- Insulates a motor coil's wires from the steel slot they lie in.
- Slot, by radius from the motor axis: mouth 3 mm wide out to 38.3 mm; 9.8 mm wide at 39.5 mm; straight flanks to a flat floor 17.3 mm wide at 53.5 mm. The steel is 64 mm long.
- A 2 mm insulator with the same slot outline lies on each end of the steel.
- Wires: 0.8 mm enamelled, wound in through the mouth after the liner is fitted, on a 310 V supply.
- A closing strip 8.8 mm wide and 1 mm thick is pushed in afterwards, just inside the mouth.
- Keep at least 3 mm from wire to steel along any surface.
- Up to 130 °C, then varnished.
- It slides in from one end.
- 48,000 a year.

PET film 0.25 mm thick insulates 310 V with a large margin, stands 130 °C and takes little room from the copper. The blank is cut flat and creased hot over a form, with 0.5 mm inside radii so the film does not crack.

The liner follows the floor and both flanks, then turns under the tooth tips. These lips stop 3.4 mm apart at the steel and 3.2 mm apart at their inner edges, still 0.1 mm short of the mouth on each side, so wire entering the slot does not catch on them. The closing strip lies on the lips and covers the opening between them.

It is 71 mm long, so a 3.5 mm cuff stands out of each end of the steel. Nothing holds it lengthwise until the wire is in, and 0.5 mm off centre leaves a cuff of 3 mm at one end. With the film's 0.25 mm edge that still makes 3.25 mm from wire to steel. Cuffs of 3 mm would leave 2.75 mm there, 0.25 mm too little.

Each end insulator has a rounded saddle over every tooth, 4.5 mm high, on which the wire starts to turn 3 mm from the steel. That is too low for these cuffs: off centre, the longer one reaches 4 mm, and the wire is pulled over its edge. The end insulator's designer is asked to raise the saddles by 1 mm, to 5.5 mm, so that the wire starts to turn where that cuff ends. The cuff passes through the 2 mm end insulator with 1.5 mm to spare, and with 1 mm at the short end of a liner that sits off centre. Wire and varnish hold it once the slot is filled.

CAD program (CadQuery, mm):

```python
"""Slot liner."""

import math
import cadquery as cq

SHEET_T = 0.5
SHEETS = 128
STACK = SHEET_T * SHEETS
SLOTS = 12
STATOR_ID = 74
TOOTH_W, SLOT_TOP, SLOT_FLOOR, SLOT_MOUTH, TIP_R = 11, 39.5, 53.5, 3, 38.3
LINER_T, LINER_R, LINER_GAP, LINER_CUFF = 0.25, 0.5, 3.4, 3.5  # wire to iron: 4 round the lips, 3.25 round the cuffs with the liner 0.5 off centre
HALF_SLOT = 180 / SLOTS


def slot_half_width(u):
    """Half the slot's width at the radius u, between parallel-sided teeth."""
    return u * math.tan(math.radians(HALF_SLOT)) - TOOTH_W / 2 / math.cos(math.radians(HALF_SLOT))


SLOT_SIDE = [(STATOR_ID / 2 - 2, SLOT_MOUTH / 2), (TIP_R, SLOT_MOUTH / 2), (SLOT_TOP, slot_half_width(SLOT_TOP)), (SLOT_FLOOR, slot_half_width(SLOT_FLOOR))]
LIP_SLOPE = (SLOT_TOP - TIP_R) / (slot_half_width(SLOT_TOP) - SLOT_MOUTH / 2)
LINER_SIDE = [(TIP_R + LIP_SLOPE * (LINER_GAP - SLOT_MOUTH) / 2, LINER_GAP / 2), *SLOT_SIDE[2:]]  # under the tooth's tip, then along its flank

LENGTH = STACK + 2 * LINER_CUFF
lip_u, lip_v = LINER_SIDE[0]
apex = (lip_u - LIP_SLOPE * lip_v, 0)  # where the two lips would meet

# a closed tube, with its lips run on to the apex
tube = (
    cq.Workplane("XY", origin=(0, 0, -LINER_CUFF))
    .polyline([apex, *[(u, -v) for u, v in LINER_SIDE[1:]], *LINER_SIDE[:0:-1]])
    .close()
    .extrude(LENGTH)
    .edges("|Z")
    .fillet(LINER_R + LINER_T)
    .faces("|Z")
    .shell(-LINER_T)
)

# the gap between the lips, its sides square to them
gap = (
    cq.Workplane("XY", origin=(0, 0, -LINER_CUFF - 1))
    .polyline([(lip_u - 1, -lip_v - LIP_SLOPE), (lip_u + lip_v / LIP_SLOPE, 0), (lip_u - 1, lip_v + LIP_SLOPE)])
    .close()
    .extrude(LENGTH + 2)
)

result = tube.cut(gap)
```
